Two pressure tubes lie one above the other in an underwater vehicle. This piece sits between them and clamps both. Datum: the lower tube's axis.

- Lower tube 76.2 mm outside; upper tube 114.3 mm, its axis 99.5 above.
- The lower clamp half has its face at -0.15, with M5 screws coming up at x = ±54. The upper half has its face at 99.65, with M5 screws coming down at x = ±74.5.
- Set hard, the screws may not overstrain the clamps.
- A 6.35 mm peg, 9 long, on the centreline keys the tubes to each other. Each has a hole 2.6 deep for it.
- Up to five cables, none thicker than 6.5 mm, pass on each side. They already carry plugs, so they can't be threaded through.
- Load: the upper screws may lift with 175 N each.
- Salt water. We need 240 a year.

One piece with a half bore on each side is simpler than two clamps. I rout it from 20 mm acetal, which is kind to the anodised tubes and needs no protection. Both clamping faces stand 0.15 mm short of the tube axes, so the screws close a 0.3 mm gap at each tube and stop.

The cables lie in a slanted slot 12 mm wide on each side. An 8 mm throat opens it to the outside, so a wired cable is laid in sideways.

The slot leaves a bridge of 8.65 mm beside the upper bore, and the upper screws pull round it. With 175 N at a lever of 25 mm, the bending stress is 4,430 / 249 = 18 MPa, which acetal carries.

The web between the tubes is 4.25 mm thick, with a 6.5 mm hole for the peg. All four M5 threads are 17 mm deep, since plastic threads need length.

The model, in CadQuery:

```python
"""Middle saddle. It lies flat: x across the vehicle, y up. The lower tube's axis is at y = 45.5, not at the origin."""

import math

import cadquery as cq

PITCH = {3: 0.5, 4: 0.7, 5: 0.8, 6: 1.0, 10: 1.5}
MAIN_Z, POWER_Z = 145.0, 45.5
SADDLE_T, SADDLE_GAP = 20.0, 0.3  # the screws close the gap, which limits the strain in the clamps
SADDLE_LOW, SADDLE_HIGH, SADDLE_KNEE = 64.0, 83.0, 90.0
LOW_SCREW_X, HIGH_SCREW_X, SADDLE_THREAD = 54.0, 74.5, 17.0
PEG_HOLE = 6.5
LANE_FIRST, LANE_STEP, LANE_COUNT, LANE_W, LANE_THROAT = (48.5, 90.0), (4.5, 6.0), 5, 12.0, 8.0
LANES = [(LANE_FIRST[0] + k * LANE_STEP[0], LANE_FIRST[1] + k * LANE_STEP[1]) for k in range(LANE_COUNT)]
MAIN_OD = 114.3
POWER_OD = 76.2


def mirrored(half):
    """Corners of one half, followed by their images across x = 0."""
    return half + [(-x, y) for x, y in half[::-1]]


def tapped(body, plane, points, d, depth):
    """Blind threads, with their cores drilled three pitches deeper."""
    return (
        body.copyWorkplane(cq.Workplane(plane))
        .pushPoints(points)
        .hole(d, depth)
        .pushPoints(points)
        .hole(d - PITCH[d], depth + 3 * PITCH[d])
    )


def middle_saddle_body():
    low, high = POWER_Z + SADDLE_GAP / 2, MAIN_Z - SADDLE_GAP / 2
    body = (
        cq.Workplane("XY")
        .polyline(mirrored([(SADDLE_LOW, low), (SADDLE_HIGH, SADDLE_KNEE), (SADDLE_HIGH, high)]))
        .close()
        .extrude(SADDLE_T / 2, both=True)
    )
    body = body.edges("|Z").edges("not(<Y or >Y)").fillet(20)
    body = body.edges("|Z").edges("<Y or >Y").fillet(2)
    for z, d in ((POWER_Z, POWER_OD), (MAIN_Z, MAIN_OD)):
        body = body.cut(cq.Workplane("XY").center(0, z).circle(d / 2).extrude(SADDLE_T, both=True))
    (x0, z0), (x1, z1) = LANES[0], LANES[-1]
    for side in (1, -1):  # cable slots, open to the side so that the wired harness can be laid in
        slot = (
            cq.Workplane("XY")
            .center(side * (x0 + x1) / 2, (z0 + z1) / 2)
            .slot2D(
                math.hypot(x1 - x0, z1 - z0) + LANE_W,
                LANE_W,
                math.degrees(math.atan2(z1 - z0, side * (x1 - x0))),
            )
            .extrude(SADDLE_T, both=True)
        )
        throat = (
            cq.Workplane("XY")
            .center(side * SADDLE_HIGH, z1)
            .rect(2 * (SADDLE_HIGH - x1), LANE_THROAT)
            .extrude(SADDLE_T, both=True)
        )
        body = body.cut(slot).cut(throat)
    return (
        body.edges("|Z")
        .filter(lambda e: abs(abs(e.Center().y - z1) - LANE_THROAT / 2) < 0.01 and abs(e.Center().x) > x1)
        .fillet(2)
    )


low_face = cq.Plane(origin=(0, POWER_Z + SADDLE_GAP / 2, 0), xDir=(1, 0, 0), normal=(0, -1, 0))
high_face = cq.Plane(origin=(0, MAIN_Z - SADDLE_GAP / 2, 0), xDir=(1, 0, 0), normal=(0, 1, 0))

part = middle_saddle_body()
part = tapped(part, low_face, [(-LOW_SCREW_X, 0), (LOW_SCREW_X, 0)], 5, SADDLE_THREAD)
part = tapped(part, high_face, [(-HIGH_SCREW_X, 0), (HIGH_SCREW_X, 0)], 5, SADDLE_THREAD)
peg = cq.Workplane("XZ", origin=(0, MAIN_Z, 0)).circle(PEG_HOLE / 2).extrude(MAIN_Z - POWER_Z)

result = part.cut(peg)
```
